In a board-cutting machine, a travelling head hangs from a saddle and works a knife and a creaser. Design the member that joins their two air cylinders to the saddle.

Datum: the tools' common centre plane, midway between them, at the lifted wheels' axis height.
- Cylinders stand 60 front and rear. Their mounting faces are 25 to the right, from 66 to 136 high. Each has four M6 screws, 25 either side of its axis, at heights 80 and 122.
- The saddle's underside is at 254.5. Three M6 screws come down through it, 32.5 to the right, at 88 front, 0 and 88 rear.
- A valve block is held by two M4 screws at height 190, 20 front and rear.
- The next head may come close: stay within 48 of the centre plane.
- Knife 750 N and creaser 480 N, upward, possibly together.
- 360 a year.

Everything bolts to one vertical plane, so the part is a flat plate, milled from 6061. It is 15 thick and stands between 25 and 40 from the centre plane, inside the 48 allowed. It measures 200 x 188.5, from the cylinders' lower edge up to the saddle.

The thickness comes from the top edge, which must hold M6 threads 17 deep. The tools push up 32.5 mm beside the plate's middle and try to tip it about its near edge, 25 from them and 7.5 from the screws. That loads them with 1,230 N x 25 / 7.5 = 4,100 N, or about 1,370 N each, well within an M6.

Two 44 x 75 windows above the cylinders save a quarter of a kilogram on a part that is moved all day. The 112 mm of plate left beside them sees about 10 MPa. Cylinders and valves screw into tapped holes, so no nuts stick out towards the next head.

CAD program (build123d, mm):

```python
"""Head web. Carries the two cylinders and the valves; z is measured from the wheels' centres, x from the cylinders' mounting faces, 25 to the right of the tools' centre plane."""

from build123d import *

PASS_Z = 890
ROLLER_Y = {"exit roller": 150, "knife anvil": 350, "crease anvil": 470, "feed": 870, "infeed roller": 1070}
STROKE = 20
KNIFE_D = 76
TOOL_Z = PASS_Z + KNIFE_D / 2 + STROKE
CYLINDER_Z = (66, 136)
CYLINDER_SCREWS = [(y, z) for y in (-25, 25) for z in (80, 122)]
BEAM = (160, 160, 8, 12)
SEAT_DEPTH = 0.5
BEAM_FACE = BEAM[0] / 2
GUIDE = {20: dict(w=20, h=17.5, screw=5, sink=8.5, block=(78, 44), high=30, holes=(18, 16), deep=6),
         25: dict(w=23, h=22, screw=6, sink=9, block=(84, 48), high=40, holes=(17.5, 17.5), deep=8)}
LONG_Y, LONG_Z = (ROLLER_Y["knife anvil"] + ROLLER_Y["crease anvil"]) / 2, 1340
TOOL_SPAN = ROLLER_Y["crease anvil"] - LONG_Y
SADDLE = (96, 18)
SADDLE_Z = LONG_Z - BEAM_FACE + SEAT_DEPTH - GUIDE[25]["high"]
WEB_T, WEB_HALF, WEB_SCREW_Y = 15, 100, (-88, 0, 88)
WEB_TOP = SADDLE_Z - SADDLE[1] - TOOL_Z
VALVE_Z = 190
VALVE_SCREW = 20
SIDES = (-1, 1)
WAY = {"X": (1, 0, 0), "Y": (0, 1, 0), "Z": (0, 0, 1)}
CUT = Mode.SUBTRACT


def across(axis, at):
    return {"X": Plane.YZ.offset(at), "Y": Plane.XZ.offset(-at), "Z": Plane.XY.offset(at)}[axis]


def prism(sketch, axis, lo, hi, mode=Mode.ADD):
    extrude(sketch.moved(across(axis, lo).location), hi - lo, dir=WAY[axis], mode=mode)


def rounds(axis, points, d, lo, hi, mode=Mode.ADD):
    with Locations(across(axis, (lo + hi) / 2)), Locations(*points):
        Cylinder(d / 2, abs(hi - lo), mode=mode)


def holes(axis, points, d, lo, hi):
    rounds(axis, points, d, lo, hi, CUT)


def oblong(u0, u1, v0, v1, r=0):
    with BuildSketch() as sketch, Locations(((u0 + u1) / 2, (v0 + v1) / 2)):
        RectangleRounded(u1 - u0, v1 - v0, r) if r else Rectangle(u1 - u0, v1 - v0)
    return sketch.sketch


with BuildPart() as part:
    prism(oblong(-WEB_HALF, WEB_HALF, CYLINDER_Z[0], WEB_TOP, 3), "X", 0, WEB_T)
    for s in SIDES:
        prism(oblong(s * TOOL_SPAN - 22, s * TOOL_SPAN + 22, 145, 220, 10), "X", 0, WEB_T, CUT)
    holes("X", [(s * TOOL_SPAN + y, z) for s in SIDES for y, z in CYLINDER_SCREWS], 6, 0, WEB_T)
    holes("X", [(s * VALVE_SCREW, VALVE_Z) for s in SIDES], 4, 0, WEB_T)
    holes("Z", [(WEB_T / 2, y) for y in WEB_SCREW_Y], 6, WEB_TOP - 17, WEB_TOP)

result = part.part
```
